- Keeps cylinder dust out of a regulator's valve, whose seat is soft and only 2.5 mm wide.
- Sits in the end of the inlet stem. Datum is a shoulder where the bore narrows to 7 mm. From there outward the bore is 8.5 mm for 3 mm, then 9 mm for the last 3.5 mm.
- Acetylene enters from the open end and flows toward the shoulder, up to 1 m³/h.
- Worst case: fully clogged, with 25 bar on one side and none on the other.
- No alloy with 70% copper or more, no silver.
- It must stay in when the regulator is off the cylinder and knocked about.
- 10,000 a year.

A plain plug does this, pressed and sintered from coarse stainless powder. The whole volume filters, there is no mesh to fray, and stainless is safe with acetylene.

I make it 8.6 mm across for the 8.5 mm bore. The porous skin crushes a little as it goes in, and that holds it when no gas does. In use the flow pushes it onto the shoulder.

The length is 3 mm, so it ends level with the tight part of the bore. Clogged at 25 bar it carries 56.7 mm² × 2.5 MPa = 142 N. Round the edge of the 7 mm hole that shears 66 mm², about 2 MPa. The pressure lost through the pores at full flow has to be measured.

The part in FreeCAD (millimetres):

```python
"""Filter. Porous: its skin crushes as it is pressed in, and the gas holds it on its shoulder."""

import FreeCAD as App
import Part
from FreeCAD import Vector

FILTER_D = 8.5
FILTER_L = 3

result = Part.makeCylinder((FILTER_D + 0.1) / 2, FILTER_L, Vector(0, 0, 0), Vector(0, 0, 1))
Part.show(result)
```
